- Stops the pieces if a centrifuge's rotor bursts. 2,000 a year.
- Heights are from the rotor's lower edge. The rotor is 194 mm across up to +19 mm, then narrows evenly to 93 mm at +77.5 mm.
- Worst case: half the rotor breaks away at 6,000 rpm and brings an estimated 170 J.
- Inside stands a thin steel bowl, 205.6 mm across outside, which the ring must not touch. The bowl's floor is at -8 mm. Its flange, 211 mm across, has its underside at +70.2 mm.
- Four steel legs carry the ring from outside. Each is 28 mm wide and reaches up to +32 mm, with its flat face 106 mm from the axis. They stand 40° either side of the machine's left-right line.
- The space is closed and mostly dry, at 2 to 40 °C room temperature.

The ring has to absorb 170 J by stretching, so it needs a ductile steel and a closed hoop. I choose mild steel S235: a laser-cut strip, 76 mm wide and about 660 mm long, rolled and butt welded. The weld must go through the full thickness, as it carries the same pull as the strip. Zinc plating follows once the legs are welded on.

Between the bowl and the legs' faces there are 3.2 mm. A 2 mm wall uses most of that and leaves 1.2 mm for the bowl and ring being out of round.

The steel's volume is π x 210 x 2 x 76 = 100,000 mm³. At a yield of 235 MPa it takes up the energy with 170,000/(235 x 100,000) = 0.7% stretch. That is a sum, and only a disruption test can prove it.

The ring runs from 7 mm below the rotor to 1.2 mm under the bowl's flange. At its top edge the rotor has already narrowed to a radius of 54 mm.

CAD program (OpenSCAD, mm):

```openscad
// Guard ring. z = 0 is its lower edge, 7 mm below the rotor's lower edge.

$fn = 360;

GUARD_R = 104;
GUARD_T = 2;
GUARD_H = 76;

eps = 0.01;

bore = 2 * GUARD_R;
outside = 2 * (GUARD_R + GUARD_T);
thick = GUARD_H;

difference() {
    cylinder(d = outside, h = thick);
    translate([0, 0, -eps])
        cylinder(d = bore, h = thick + 2 * eps);
}
```
